Holds the lower bearing of the tool spindle under the tip of a press loader's arm. 300 a year; oily air.

Datum: spindle axis on the arm's underside; z up, y towards the arm's root, in mm.
- Arm: 60 wide, bottom wall 5 thick (4.5 forward of y = −13), with a 48 hole on the axis and M4 threads at (±21, ±21).
- Bearing: 30 × 42 × 7, its underside at z = −5.5. It must go in from below and be held against upward thrust.
- Spindle flange: 40 in diameter, turning just under the bearing. The tool plate turns at z = −17.
- A switch dog on the tool plate sweeps a full circle and touches everything beyond a radius of 45, up to z = −2.
- Radial load: about 950 N from the belt and 320 N from the payload's tilt.

About 1.3 kN presses the bearing's 42 × 7 mm seat with only 4.4 MPa, so 6061 will do, milled from a block with the seat bored.

A spigot 47.88 mm across and 4 mm high enters the arm's hole and carries the side load, which leaves the four M4 screws only to clamp. The seat is bored 41.99 mm for a light press fit. It ends in a lip of 38 mm bore inside the spigot, and the bearing stops there. Below the seat the bore opens to 47 mm, 3.5 mm clear of the spindle's flange.

The block is 13 mm thick, so it ends 4 mm above the tool plate, and the screw heads are sunk 5 mm to keep that gap.

The dog decides the outline. The block is 60 mm wide, from y = −37 to 33. A square front corner would lie at a radius of 47.6 mm and be hit, so both front corners are cut by 10 mm.

The part in FreeCAD (millimetres):

```python
"""Wrist bearing block. It lies under the arm with z = 0."""

import FreeCAD as App
import Part
from FreeCAD import Vector


def pm(a):
    return -a, a


def grid(us, vs):
    return [(u, v) for u in us for v in vs]


CLEARANCE = {3: 3.4, 4: 4.5, 5: 5.5, 6: 6.6, 8: 9, 10: 11, 12: 13.5}
COUNTERBORE = {3: 6, 4: 7.5, 5: 9.5, 6: 11, 8: 14}
BEARINGS = {"6203": (17, 24.4, 40, 12), "6805": (25, 28.8, 37, 7), "6806": (30, 33.8, 42, 7), "6902": (15, 19.2, 28, 7)}
LEAD_IN = 0.5
PLAY, GRIP = 0.04, 0.01  # play comes off every spigot, and grip off the seat of a pressed bearing ring
ARM_W = 60
ARM_H = 44
BEARING_BLOCK_Y, BEARING_BLOCK_T, BEARING_BLOCK_SCREWS = (-37, 33), 13, grid(pm(21), pm(21))
LOW_SPIGOT = 48
LOW_BEARING_Z = -27.5
LOW_BEARING = "6806"
FLANGE_ROOM = 47


def disc(d, start, end, at=(0, 0)):
    return Part.makeCylinder(d / 2, end - start, Vector(*at, start))


def lead_in(part, d, level):
    """Breaks the round edge of diameter d at that level."""
    edges = [e for e in part.Edges if isinstance(e.Curve, Part.Circle)
             and abs(2 * e.Curve.Radius - d) < 1e-3 and abs(e.Curve.Center.z - level) < 1e-3]
    return part.makeChamfer(LEAD_IN, edges)


LOW_SEAT = LOW_BEARING_Z + ARM_H / 2

(front, back), x, bearing, spigot = BEARING_BLOCK_Y, ARM_W / 2, BEARINGS[LOW_BEARING], LOW_SPIGOT - 3 * PLAY

points = [(10 - x, front), (x - 10, front), (x, front + 10), (x, back), (-x, back), (-x, front + 10)]
outline = Part.makePolygon([Vector(u, v, -BEARING_BLOCK_T) for u, v in points + points[:1]])
p = Part.Face(outline).extrude(Vector(0, 0, BEARING_BLOCK_T))
corners = [e for e in p.Edges if e.BoundBox.ZLength > BEARING_BLOCK_T / 2 and abs(e.CenterOfMass.y - back) < 1e-3]
p = p.makeFillet(2, corners)

p = p.fuse(disc(spigot, 0, 4)).removeSplitter()
p = p.cut(disc(FLANGE_ROOM, -BEARING_BLOCK_T, LOW_SEAT))
p = p.cut(disc(bearing[2] - GRIP, LOW_SEAT, LOW_SEAT + bearing[3]))
p = p.cut(disc(bearing[2] - 4, 0, 4))
p = lead_in(p, spigot, 4)
p = lead_in(p, bearing[2] - GRIP, LOW_SEAT)

for spot in BEARING_BLOCK_SCREWS:
    p = p.cut(disc(CLEARANCE[4], -BEARING_BLOCK_T, 0, spot))
    p = p.cut(disc(COUNTERBORE[4], -BEARING_BLOCK_T, 5 - BEARING_BLOCK_T, spot))

result = p
Part.show(result)
```
